Three power devices inside the robot's electronics box give off about 8 W together when it drives hard. They are clamped to the inside of the box's front wall, which is 1.5 mm aluminium. Design the part on the outside that sheds their heat.

Heights are from the box's underside, sideways from its middle. The box is 104 mm wide and 66 mm high. Its front wall has three 3.4 mm holes at 34 mm height, in the middle and 24 mm to each side, for M3 screws that also clamp the devices.

The box's lid slides in from the rear. Its front edge, 1.5 mm thick, sticks out 2 mm past the wall between 66 and 67.5 mm height, and this part must hold it down.

There is 32 mm of room in front of the wall. No fan; the air is dusty with carpet fibres. Four a year.

A stock finned extrusion in 6063 needs no die of its own, so a 106 mm length is sawn off and only the details are milled.

The section is 51 mm high and 16 mm deep: a 4 mm base with ten 2 mm fins. The fins add 10 x 2 x 12 x 106 mm, about 250 cm² of surface. They run across the width, which hinders rising air when the robot stands still, so the devices' temperature is to be tested.

Three 3.4 mm holes, 13 mm above the lower edge, match the wall's. Round each an 8 mm seat is milled through the fins down to the base, so that the screw presses the base to the wall beside its device.

A groove in the back, 3 mm wide and 2.5 mm deep, takes the lid's edge with 0.3 mm above it. That saves screws at the front. Black anodising helps the surface to radiate.

The part in OpenSCAD (millimetres):

```openscad
// Heat sink, lying on its back: x runs across the box from its middle, y up from the sink's lower edge, which is 21 mm above the box's underside, and z out from the wall.

$fn = 96;
eps = 0.01;

CLEAR_3 = 3.4;
SHEET_T = 1.5;
BRIDGE_TOP = 226;
BOX_H = 66;
SINK_W = 106;
SINK_H = 51;
SINK_D = 16;
SINK_Z = 247;
SINK_BASE = 4;
FINS = 10;
FIN_T = 2;
SINK_SPOT = 8;
CHIP_X = [-24, 0, 24];
CHIP_Z = 260;  // the wall's holes; CHIP_Z, SINK_Z and BRIDGE_TOP (the box's underside) are heights over the ground
LID_Z = BRIDGE_TOP + BOX_H;
LID_TONGUE = 2;
GROOVE_W = 3;
GROOVE_DEEP = LID_TONGUE + 0.5;
GROOVE_PLAY = 0.3;

FIN_PITCH = (SINK_H - FIN_T) / (FINS - 1);
SINK_HOLES = [for (x = CHIP_X) [x, CHIP_Z - SINK_Z]];
GROOVE_AT = LID_Z + SHEET_T + GROOVE_PLAY - GROOVE_W / 2 - SINK_Z;

module sink_section() {
    square([SINK_H, SINK_BASE]);
    for (k = [0 : FINS - 1])
        translate([k * FIN_PITCH, 0])
            square([FIN_T, SINK_D]);
}

module counterbore_hole() {
    translate([0, 0, -eps])
        cylinder(h = SINK_D + 2 * eps, d = CLEAR_3);
    translate([0, 0, SINK_BASE])
        cylinder(h = SINK_D - SINK_BASE + eps, d = SINK_SPOT);
}

module sink() {
    difference() {
        rotate([90, 0, 90])
            linear_extrude(height = SINK_W, center = true)
                sink_section();
        for (p = SINK_HOLES)
            translate(p)
                counterbore_hole();
        translate([-SINK_W / 2 - eps, GROOVE_AT - GROOVE_W / 2, -eps])
            cube([SINK_W + 2 * eps, GROOVE_W, GROOVE_DEEP + eps]);
    }
}

sink();
```
